To climb walls, a flooded pool robot must weigh almost nothing under water. Lift is wanted in the narrow bay on each side of its motor box.

Datum: x from the robot's middle plane, y forward, z up from the pool floor.

- Lift: at least 1.5 N each, kept at a depth of 2.5 m.
- Motor box wall at x 91.5. Tub wall at x 135 low down and 136 at z 103.
- Ribs on the tub wall reach in to x 128, at y −90, −120 and −150. They are 3.1 mm wide at z 26 and 1.7 mm at z 103.
- Floor ribs carry the part at z 26. The box's screw bosses come down to z 103.8 once the box is in.
- Free length: y −71 to −154.
- The part goes in from above before the box, and must not rattle or drift.
- One shape for both sides; 60,000 a year.

Lift needs volume, and the bay sets most of it. The block is 44 × 60 mm at its top and 77.5 mm high. With its taper and grooves it displaces about 0.187 l. At 60 g/l it lifts 0.187 × 0.94 × 9.81 = 1.7 N.

Closed-cell foam keeps the water out; how much it is squeezed at 2.5 m is to be tested. It is moulded in a shut tool that parts at the flat top, and 1° of draft follows from that.

Two grooves, 30 mm apart, straddle the wall ribs at y −90 and −120 and fix the block lengthwise. They are 2.6 mm wide at the top and widen downward, as the ribs do, so the block drops over them without catching.

It stands on the floor ribs and ends 0.3 mm under the box's screw bosses. The box traps it, and it needs no fastener or glue. The grooves lie evenly about the middle, so the same block, turned half round, fits the other side.

The model, in build123d:

```python
"""Side float. It stands on the floor's ribs between the motor box and the tub's wall, straddles two wall ribs, and rises against the box's screw bosses.

Drawn about the middle of its foot, which sits at x 113.9, y -105, z 26 in the robot; +X points to the tub's wall."""

import math
from build123d import *

WALL = 3
DRAFT = 1
PLAY = 0.3  # between mouldings
FLOOR = 16
BAY_HALF = 121
WALL_RIBS, WALL_RIB_IN, FLOOR_RIB_TOP = (-90, -120, -150, -190, -220, -250, -280), BAY_HALF + 7, FLOOR + WALL + 7
BOX_HALF = 88
BOX_TOP = 116
BOX_WALL, BOX_FLANGE = 3.6, 4.2
BOX_BOSS_LOW = BOX_TOP - BOX_FLANGE - 8
SIDE_FLOAT, SIDE_FLOAT_GROOVE, SIDE_FLOAT_RIBS = (44, 60, BOX_BOSS_LOW - PLAY - FLOOR_RIB_TOP), 2.6, WALL_RIBS[:2]  # widths at its top
SIDE_FLOAT_X, SIDE_FLOAT_Y = BOX_HALF + BOX_WALL + PLAY + SIDE_FLOAT[0] / 2, sum(SIDE_FLOAT_RIBS) / 2
UP = (0, 0, 1)


def drafted(face, length, draft=DRAFT, way=UP):
    """A flat face drawn along way, narrowing by the draft."""
    face = face.faces()[0]
    face = face if face.normal_at().dot(Vector(way)) > 0 else -face
    return Solid.extrude_taper(face, Vector(way) * length, draft) if draft else Solid.extrude(face, Vector(way) * length)


def pad(x0, x1, y0, y1, z0, z1, draft=DRAFT, corner=0):
    """A rib or pocket with the given outline at z0, narrowing toward z1."""
    with BuildSketch(Plane.XY.offset(z0)) as s:
        with Locations(((x0 + x1) / 2, (y0 + y1) / 2)):
            if corner:
                RectangleRounded(abs(x1 - x0), abs(y1 - y0), corner)
            else:
                Rectangle(abs(x1 - x0), abs(y1 - y0))
    return drafted(s.sketch, abs(z1 - z0), draft, (0, 0, math.copysign(1, z1 - z0)))


wide, long, high = SIDE_FLOAT
with BuildPart() as foam:
    with BuildSketch(Plane.XY.offset(high)):
        RectangleRounded(wide, long, 5)
    extrude(amount=-high, taper=DRAFT)
    fillet(foam.edges().group_by(Axis.Z)[0], 3)
    groove = pad(WALL_RIB_IN - SIDE_FLOAT_X, wide, -SIDE_FLOAT_GROOVE / 2, SIDE_FLOAT_GROOVE / 2, high, 0, -DRAFT)
    with Locations([(0, y - SIDE_FLOAT_Y) for y in SIDE_FLOAT_RIBS]):
        add(groove, mode=Mode.SUBTRACT)

result = foam.part
```
